Four uprights per machine, 4,000 a year, hold the seedling racks of a transplanter. Heights count from the ground. The foot drops into a 32.5 mm round socket between 681 and 711, where an M8 bolt crosses it fore and aft at 696. The head meets a cross piece at 1,730 and is welded to it. Three tray arms of 22 mm tube leave the outboard side with their axes at 944, 1,189 and 1,434. Depending on its corner, a post also takes sideways bolts: M8 at 848 and 1,340, M6 at 905 and 1,095. Use one pattern for all. Per post, the trays bring 16 N m outward and a person pulling at the top 100 N sideways. It lives in rain and is painted.

The socket settles the outside at 32 mm, so I take 32 x 2 tube in S235, sawn to 1,070. It reaches from 660, a little below the socket, to the head.

The lowest tray hole, at 944, is the weak place. The pull gives 79 N m there and the trays 16. With 22 mm taken from one wall about 0.55 cm3 is left, so the stress is some 170 MPa, even without help from the welded-in arm. Mild steel still carries that, and a thicker wall would add weight high up.

Each tray arm enters a 22.2 mm hole in the outboard wall only, and its end is welded in. The inboard wall stays whole opposite these large holes. All posts have every bolt hole, so there is one part to stock. A 6.6 mm vent hole lies just under the head.

The part in FreeCAD (millimetres):

```python
"""Rack post."""

import FreeCAD as App
import Part
from FreeCAD import Vector

LEFT = Vector(1, 0, 0)
REAR = Vector(0, 1, 0)

CLEAR = {3: 3.4, 4: 4.5, 5: 5.5, 6: 6.6, 8: 9, 10: 11, 12: 13.5, 16: 17.5}
DECK = 715
SKIN = 4
POST = {"type": "tube", "d": 32, "wall": 2}
TRAY_ARM = {"type": "tube", "d": 22, "wall": 2}
POST_FOOT = 660
POST_HEAD = 1730
TRAY_Z = (955, 1200, 1445)
WORK_LAMP_Z = 848
TERMINAL_Z = 1340
CONTROLLER_Z = (905, 1095)
BEARER = {"type": "box", "w": 50, "h": 30, "wall": 3, "r": 4}
FRAME_TOP = DECK - SKIN - BEARER["h"]
BEARER_Z = FRAME_TOP + BEARER["h"] / 2


def holes(points, way, d, depth):
    return [Part.makeCylinder(d / 2, depth, Vector(*p), way) for p in points]


def cross_holes(heights, d, reach=45):
    return holes([(-reach, 0, z) for z in heights], LEFT, d, 2 * reach)


foot = Vector(0, 0, POST_FOOT)
length = POST_HEAD - POST_FOOT
post = Part.makeCylinder(POST["d"] / 2, length, foot)
post = post.cut(Part.makeCylinder(POST["d"] / 2 - POST["wall"], length, foot))

cuts = holes([(0, 0, z - TRAY_ARM["d"] / 2) for z in TRAY_Z], LEFT, TRAY_ARM["d"] + 0.2, 20)
cuts += cross_holes(CONTROLLER_Z, CLEAR[6])
cuts += cross_holes([WORK_LAMP_Z, TERMINAL_Z], CLEAR[8])
cuts += holes([(0, -20, BEARER_Z)], REAR, CLEAR[8], 40)
cuts += holes([(0, -20, POST_HEAD - 25)], REAR, CLEAR[6], 40)  # vent

result = post.cut(cuts)
Part.show(result)
```
